One side lever works a 380 V changeover switch, swinging 45° each way near bare live terminals. Design the body round its steel core. Measure from the shaft axis and the core's middle plane.

- The core is 6 mm thick and 18 mm wide and ends 182 mm out, with 6 mm holes at 130 and 170 mm. Its 30 mm wide eye fits a 16 mm square shaft.
- The hand acts 178.5 mm out, with 150 N in use and 400 N against the stops. The core takes the bending.
- A screw with a 23 mm washer bears on the core's outer face. Its force must reach a stop plate 17.2 mm inward, through a bracket's 38 mm opening.
- At full swing a nut, 15 mm across corners, stands 24 mm from the lever's centreline.
- Room: 235 mm from the axis, 28 mm outward.
- Indoor use; 20,000 a year.

Since the core carries the bending, the body only has to insulate, fill the hand and pass on the screw's clamping force. Bakelite suits all three: it stays hard under the screw, where a softer plastic would creep and let it slacken. It is compression moulded straight over the core, parted at the middle plane with draft both ways, and flows through the core's two holes to lock on.

- The stem is 26 x 20 mm. It covers the core's edges by 4 mm and passes the nut with 24 - 13 - 7.5 = 3.5 mm to spare.
- The grip widens to 36 mm round the hand's centre and ends 14.5 mm beyond the core.
- Panels 3 mm deep in both faces of the grip leave 4 mm over the core, close to the cover at the stem's edges. The tip beyond the core stays solid, 14 mm thick between the panels, and sets the curing time.
- A spigot, 37.2 mm at its tip, passes through the 38 mm opening to the stop plate.
- A 25 mm well lets the washer sit on steel.
- Pins hold the core central in the mould, 68 and 157 mm out on both faces. They leave four holes, 4 mm wide, that bare the steel, and the two 157 mm out lie under the hand, so left open they would keep the grip from fully insulating. All four are therefore filled flush with epoxy resin after moulding, 7 mm deep in the stem and 4 mm deep in the panels, as thick as the bakelite around them. The program builds the finished body, with the holes closed. This adds a filling and curing step before the lever is fitted.

CAD program (build123d, mm):

```python
"""Handle."""

from math import asin, atan, degrees, hypot, radians, tan
from build123d import *

PITCH = 65
DRAFT, FIT_DRAFT = 1, 0.6
PLAY = 0.2
END_L = 40
END_X = PITCH + END_L
CAM_T = 5
STOP_T = 4.5
DETENT_SPRING = {"wire": 2.4, "outer": 14, "active_coils": 8, "free_length": 42, "fitted_length": 29}
DETENT_DEEP = DETENT_SPRING["outer"] + 2 * PLAY
PLUNGER_X = END_X - DETENT_DEEP / 2
CAM_X = PLUNGER_X - CAM_T / 2
SHAFT_SQUARE = 16
SHAFT_R = 1.5
DRIVE_PLAY = 0.25  # keeps the core's hole free on the shaft after blanking and plating
HANDLE_X, HANDLE_T, HANDLE_EDGE = 122, 20, 2
STEM_W, STEM_L, KNOB_X, KNOB_R = 26, 117, 178.5, 18
HANDLE_HUB_R, HUB_COVER, WELL_D, SPIGOT_D = 19.5, 3, 25, 37.4
PANEL_RIM, PANEL_DEEP, PANEL_DRAFT = 4, 3, 5
PIP_D, PIP_X = 2, 183
CORE_T, CORE_W, CORE_L, CORE_EYE = 6, 18, 182, 15
CORE_KEY_D, CORE_KEY_X = 6, (130, 170)


def square(side, r):
    return [(x * side / 2, y * side / 2, r) for x, y in ((1, 1), (-1, 1), (-1, -1), (1, -1))]


def rounded(corners):
    """The face inside corners (x, y, radius)."""
    with BuildSketch(mode=Mode.PRIVATE) as sketch:
        with BuildLine():
            FilletPolyline([c[:2] for c in corners], radius=[c[2] for c in corners], close=True)
        make_face()
    return sketch.sketch


def drafted(sketch, start, end, angle=DRAFT):
    """The sketch at z = start, drawn to z = end and shrinking by its draft."""
    neutral = Plane((0, 0, start), z_dir=(0, 0, end - start))
    prisms = [Solid.extrude(Pos(Z=start) * face, (0, 0, end - start)) for face in sketch.faces()]
    return [prism.draft([f for f in prism.faces() if abs(f.normal_at().Z) < 0.5], neutral, angle) for prism in prisms]


def taper_pin(d, start, end, at=(0, 0), angle=FIT_DRAFT):
    """A round pin of diameter d at z = start, shrinking by its draft toward z = end."""
    tip = d / 2 - abs(end - start) * tan(radians(angle))
    return Solid.make_cone(d / 2, tip, abs(end - start), Plane((*at, start), z_dir=(0, 0, end - start)))


def pierced(outline, holes, *openings):
    with BuildSketch(mode=Mode.PRIVATE) as blank:
        add(rounded(outline))
        for at, d in holes:
            with Locations(at):
                Circle(d / 2, mode=Mode.SUBTRACT)
        for opening in openings:
            add(rounded(opening), mode=Mode.SUBTRACT)
    return blank.sketch


DRIVE_HOLE = square(SHAFT_SQUARE + DRIVE_PLAY, SHAFT_R)


def core_outline():
    half = CORE_W / 2
    side = [(CORE_EYE, CORE_EYE, 9), (-half, CORE_EYE, 6), (-CORE_EYE - 1, half, 6), (-CORE_L, half, 6)]
    return side + [(x, -y, r) for x, y, r in reversed(side)]


def make_handle_core():
    with BuildPart() as core:
        extrude(pierced(core_outline(), [((-x, 0), CORE_KEY_D) for x in CORE_KEY_X], DRIVE_HOLE), CORE_T / 2, dir=(0, 0, 1), both=True)
    return core.part


def grip(inset):
    """The flared end of the lever, so far inside its outline."""
    with BuildSketch(mode=Mode.PRIVATE) as sketch:
        with BuildLine():
            run, half = KNOB_X - STEM_L, STEM_W / 2 - inset
            start = Line((-STEM_L, -half), (-STEM_L, half))
            flare = degrees(asin((KNOB_R - inset) / hypot(run, half)) - atan(half / run))
            knob = CenterArc((-KNOB_X, 0), KNOB_R - inset, 90 - flare, 180 + 2 * flare)
            Line(start @ 1, knob @ 0)
            Line(knob @ 1, start @ 0)
        make_face()
    return sketch.sketch


face, core_face = HANDLE_T / 2, CORE_T / 2
with BuildSketch() as outline:
    add(grip(0))
    with Locations((-STEM_L, 0)):
        Rectangle(STEM_L - CORE_EYE / 2, STEM_W, align=(Align.MIN, Align.CENTER))
    fillet(outline.vertices().filter_by_position(Axis.X, -STEM_L - 1, 1 - STEM_L), STEM_L)
    fillet(outline.vertices().group_by(Axis.X)[-1], 2 * HANDLE_EDGE)
with BuildPart() as handle:
    add(drafted(outline.sketch, 0, face) + drafted(outline.sketch, 0, -face))
    fillet(handle.edges().group_by(Axis.Z)[0] + handle.edges().group_by(Axis.Z)[-1], HANDLE_EDGE)
    add([taper_pin(2 * HANDLE_HUB_R, 0, end, angle=DRAFT) for end in (core_face + HUB_COVER, HANDLE_EDGE - face)])
    spigot_end = CAM_X + CAM_T + STOP_T - HANDLE_X  # runs in the bracket's opening and bears on the stop plate
    add(taper_pin(SPIGOT_D, HANDLE_EDGE - face, spigot_end))
    for way in (1, -1):  # the mould's support pins leave 4 mm holes at 68 and 157, built here as filled flush with epoxy resin
        add(drafted(grip(PANEL_RIM), way * face, way * (face - PANEL_DEEP), PANEL_DRAFT), mode=Mode.SUBTRACT)
        add(taper_pin(PIP_D, way * face, way * (face - PANEL_DEEP - PIP_D / 2), (-PIP_X, 0), DRAFT), mode=Mode.SUBTRACT)
    add(taper_pin(WELL_D, face, core_face, angle=DRAFT), mode=Mode.SUBTRACT)
    add(drafted(rounded(square(SHAFT_SQUARE + 3 * PLAY, SHAFT_R)), spigot_end, -core_face, FIT_DRAFT), mode=Mode.SUBTRACT)
    add(make_handle_core(), mode=Mode.SUBTRACT)
    extrude(rounded(DRIVE_HOLE), core_face, both=True, mode=Mode.SUBTRACT)

result = handle.part
```
